A console with a desk in front would tip forward if someone leaned on it, so each of its two bays needs ballast in the plinth. Take the bay's front face at floor level as datum. The bay tips about a line 8 mm behind it. The ballast must add at least 95 N m about that line. Two side runners of thin tube, 455 mm apart inside, end 425 mm behind the datum and have holes for M8 bolts 405 mm behind it, 30 and 70 mm above the floor. The front rail takes up the first 45 mm, and the bay's floor frame is 100 mm up. It must go in from the back after the bay is welded, and not touch the floor. Four a year.

Weight counts by its distance from the tipping line, so it belongs at the very back and should be dense. Concrete filling the plinth 90 mm high, from the front rail to the back, would weigh 37 kg with its centre 227 mm behind the line: 83 N m, too little.

A solid mild steel bar, 90 × 90 × 454 mm, weighs 28.8 kg. With its rear face flush with the runners' ends, its centre is 372 mm behind the line, which gives about 105 N m.

The bar is sawn from square stock and left solid. Welded runners can stand a millimetre or more off their 455 mm, so a bar with only 0.2 mm to spare at each end may jam. Each bar is therefore sawn to its own bay and stays with it: measure the gap in the painted bay and make the bar 1 mm shorter than the narrowest place, which gives 454 mm where the runners stand true. The bolts draw the runners' thin walls onto it, about half a millimetre at each end. Each end has two M8 threads, 25 mm deep, so it hangs from four bolts. Each takes about 70 N of the weight. The bar's centre is also 25 mm in front of the bolts, and that turning moment, held by bolts 40 mm apart in height, adds about 90 N level: about 115 N on each bolt in all, which is little for M8. It stays 5 mm clear of both the floor and the frame above. It also serves as the plinth's rear cross-rail.

The model, in build123d:

```python
"""Plinth bar."""

import math
from collections import namedtuple
from build123d import *

Tube = namedtuple("Tube", "w h wall length start end", defaults=(0, 0))  # start, end: mitres in degrees
CENTRE = [(0, 0)]
CUT = Mode.SUBTRACT
HANGING = (Align.CENTER, Align.CENTER, Align.MAX)
DRILL_POINT = 118
PITCH = {3: 0.5, 4: 0.7, 5: 0.8, 6: 1, 8: 1.25, 10: 1.5, 12: 1.75, 14: 2, 20: 2.5}  # ISO 261


def tan(degrees):
    return math.tan(math.radians(degrees))


def about(middle, size):
    return middle - size / 2, middle + size / 2


def size(span):
    return span[1] - span[0]


def grid(us, vs):
    return [(u, v) for u in us for v in vs]


def facing(points, way, across):
    return [Plane(point, x_dir=across, z_dir=way).location for point in points]


def left(x, points=CENTRE):
    return facing([(x, y, z) for y, z in points], (-1, 0, 0), (0, -1, 0))


def right(x, points=CENTRE):
    return facing([(x, y, z) for y, z in points], (1, 0, 0), (0, 1, 0))


BAY_W = 535
BAY_DEPTH = 425
BAY_FLOOR = 100
STILE_WALL = 2
KICK_Y = 5
KICK_RAIL = Tube(40, BAY_FLOOR, STILE_WALL, BAY_W)
PLINTH_RUNNER = Tube(40, BAY_FLOOR, STILE_WALL, BAY_DEPTH - KICK_Y - KICK_RAIL.w)
PLINTH_INSIDE = about(0, BAY_W - 2 * PLINTH_RUNNER.w)
PLINTH_BAR = (about(0, size(PLINTH_INSIDE) - 1), (BAY_DEPTH - 90, BAY_DEPTH), about(BAY_FLOOR / 2, 90))  # sawn 1 mm shorter than the narrowest gap measured in its own bay
PLINTH_BOLTS = grid([BAY_DEPTH - 20], about(BAY_FLOOR / 2, 40))


def block(xs, ys, zs, mode=Mode.ADD):
    with Locations((xs[0], ys[0], zs[0])):
        Box(size(xs), size(ys), size(zs), align=Align.MIN, mode=mode)


def bored(places, d, depth, lead_in=0):
    with Locations(*places):
        Cylinder(d / 2, depth, align=HANGING, mode=CUT)
        if lead_in:
            Cone(d / 2, d / 2 + lead_in, lead_in, align=HANGING, mode=CUT)


def drilled(places, d, depth):
    """Blind holes that end in the drill's point."""
    bored(places, d, depth)
    with Locations(*[place * Pos(0, 0, -depth) for place in places]):
        Cone(0, d / 2, d / 2 / tan(DRILL_POINT / 2), align=HANGING, mode=CUT)


def tapped(places, d, depth, pitch=None):
    """Blind threads, drilled three pitches deeper."""
    pitch = pitch or PITCH[d]
    drilled(places, round(d - pitch, 2), depth + 3 * pitch)
    bored(places, d, depth)


with BuildPart() as bar:
    block(*PLINTH_BAR)
    tapped(left(PLINTH_BAR[0][0], PLINTH_BOLTS) + right(PLINTH_BAR[0][1], PLINTH_BOLTS), 8, 25)

result = bar.part
```
